- Swinging arm of a mobile robot: a castor at its front end, a spring under its tail.
- Datum: the pivot axis, where a 25 mm steel tube with the bearings is fixed in the arm.
- Castor: swivel axis 92 mm ahead, 39 mm beside the arm's middle. Its steel seat, 56 mm long and 8 mm thick, is fixed to the arm's side, underside 5 mm below the axis.
- Spring: 197 mm behind. Its 20 mm seat bears upward 56 mm above the axis and has an M4 thread facing up.
- Swing: castor 4° up, 2.5° down, stopped by the ends of a slot in a wall 163 to 167 mm behind. The slot is 14 mm wide, from 44 to 79 mm above the axis.
- Floor 28 mm below. Up to 60 mm behind, a cover lies 32 mm above.
- A second castor turns beneath, 55 to 110 mm behind, reaching 6 mm below axis height.
- Worst loads: castor 1,160 N, with its wheel trailing 18 mm in any direction; spring 435 N.
- Yearly need: 400.

The arm has to stay low at the front, then climb over the second castor to reach the spring. A cut plate can follow any such line, so it is 10 mm S235, laser cut, with tube and seat welded on.

Around the tube the arm is 45 mm deep and stays 6 mm off the floor when level, 4.7 mm at 4° of swing. Behind, it narrows to a rising neck about 25 mm deep, then a level tail 16 mm high, whose edges meet the slot's ends.

- Neck: 435 N × 128 mm = 56 Nm on 10 × 25²/6 = 1,040 mm³ gives 54 MPa.
- Front: the castor's offset twists the plate, most with the wheel turned outward. 1,160 × 57/(0.27 × 32 × 10²) = 77 MPa of shear just behind the seat.

The steel yields at 235 MPa, and in shear at about 135 MPa.

A 4.5 mm hole is drilled down through the tail's edge, so one long M4 screw holds the spring's seat from above. The tube's hole is 25.3 mm, a loose fit for welding.

The part in OpenSCAD (millimetres):

```openscad
// Bogie. x runs to the rear and y up; the pivot axis is at x = -225, y = 70. The spring seat's screw goes down through the edge of its tail.

$fn = 96;
eps = 0.01;

FRONT_Y = -317;
BOGIE_Y = -225;
PIVOT_Z = 70;
ARM_T = 10;
ARM_LOW = 48;
ARM_TIP = [60, 76];
ARM_BELLY = 20;
BOGIE_TOP = 92;
BOGIE_NECK = [-162, 96];
BOGIE_THROAT = [-150, 74];
BOGIE_NAPE_Y = -95;
BOGIE_CHIN_Y = -78;
LINK_Y = -28;
LINK_H = 16;
TOE_Z = 40;
LINK_HOLE = 4.5;
SPRING_D = 20;
SPRING_L = 64;
CUP_T = 3;
TAIL_Z = TOE_Z + LINK_H + 2 * CUP_T + SPRING_L;   // underside of the bogie's tail
SEAT_W = 56;
TUBE_D = 25;
PLAY = 0.3;

// A swinging arm from the side, with the hole for its tube.
module arm_outline(outline, pivot) {
    difference() {
        polygon(outline);
        translate([pivot, PIVOT_Z])
            circle(d = TUBE_D + PLAY);
    }
}

// The front castor's seat is welded to its nose; ahead of the slotted wall it rises over the second castor, then runs level over the spring.
module bogie_plate() {
    nose = FRONT_Y - SEAT_W / 2;
    tail = LINK_Y + SPRING_D / 2;
    top = TAIL_Z + LINK_H;
    outline = [
        [nose, ARM_TIP[0]],
        [BOGIE_Y - ARM_BELLY, ARM_LOW],
        [BOGIE_Y + ARM_BELLY, ARM_LOW],
        BOGIE_THROAT,
        [BOGIE_CHIN_Y, TAIL_Z],
        [tail, TAIL_Z],
        [tail, top],
        [BOGIE_NAPE_Y, top],
        BOGIE_NECK,
        [BOGIE_Y - ARM_BELLY, BOGIE_TOP],
        [nose, ARM_TIP[1]]
    ];
    linear_extrude(ARM_T)
        arm_outline(outline, BOGIE_Y);
}

difference() {
    bogie_plate();
    translate([LINK_Y, TAIL_Z - eps, ARM_T / 2])
        rotate([-90, 0, 0])
            cylinder(d = LINK_HOLE, h = LINK_H + 2 * eps);
}
```
